- Stops the fixed axle of a hub motor from turning in the vehicle's chassis plate.
- Datum: the axle's centre, and the plane where the part rests on a 22 mm sleeve on the wheel's side.
- Axle: 16 mm diameter with two flats 13 mm across.
- Chassis plate: lies flat on the other side, with a hole for an M6 stud 32 mm from the axle, in line with the flats.
- The turning cover begins 1.5 mm from the datum plane inside a radius of about 20 mm, and 4 mm from it at the stud. Nothing may stand out there.
- The motor cable's plug, 13 mm in diameter, must pass through.
- Torque 17 N m, reversing; clamped by a nut at 60 N m.
- Wet floors. 4,000 a year.

The torque reverses at every start and stop, so play on the flats matters more than strength. The outline is laser cut from 6 mm S355, and the hole is then milled to 13.1 mm across. That leaves about 1.2° of free turn. The hole's 2 mm corners suit a cutter and lie clear of the axle, because the round parts of the hole have a radius of 8.7 mm. The 13 mm plug also passes.

A 30 mm disc surrounds the axle, and a 16 mm wide arm runs out to the stud. At 17 N m the stud takes 17 / 0.032 = 530 N. Where the arm leaves the disc this bends it with 530 x 17 / 256 mm³ = 35 MPa. Radii of 5 mm ease that corner.

The stud lies flush on the wheel's side, so the turning cover keeps its 4 mm. A plain 6 mm hole wouldn't hold it: an M6 thread is at most 5.97 mm across, so the stud would be loose and its nut would pull it through. The stud's hole is therefore drilled to 5 mm and tapped M6, and the stud is screwed in flush with high-strength thread locker. The locker must set before the nut is tightened, or the nut could drive the stud on toward the cover. A zinc coating guards against floor water.

CAD program (build123d, mm):

```python
"""Torque washer. The axle lies on z and the arm points to +y. z = 0 is the chassis plate's side; the datum plane, on the sleeve, is z = 6."""

from build123d import *

FLATS = 13
WASHER_D = 30
ARM_T = 6
ARM_L = 32
ARM_D = 16
STUD_CORE = 5  # drilled, then tapped M6 right through
FLAT_PLAY, ARM_BORE_R, ARM_CORNER = 0.1, 8.7, 2  # the torque washer's hole is milled to the axle's flats


def flats_hole(stock=0.0):
    with BuildSketch() as hole:
        Circle(ARM_BORE_R - stock)
        Rectangle(FLATS + FLAT_PLAY - 2 * stock, WASHER_D, mode=Mode.INTERSECT)
        fillet(hole.vertices(), ARM_CORNER - stock)
    return hole.sketch


with BuildPart() as washer:
    with BuildSketch() as outline:
        Circle(WASHER_D / 2)
        with Locations((0, ARM_L / 2)):
            SlotCenterToCenter(ARM_L, ARM_D, rotation=90)
        fillet(outline.vertices().filter_by(lambda v: 0 < v.Y < WASHER_D / 2), 5)
        with Locations((0, ARM_L)):  # the stud that ties the arm to the chassis lies flush on the wheel's side
            Circle(STUD_CORE / 2, mode=Mode.SUBTRACT)
    extrude(amount=ARM_T)
    extrude(flats_hole(), amount=ARM_T, dir=(0, 0, 1), mode=Mode.SUBTRACT)

result = washer.part
```
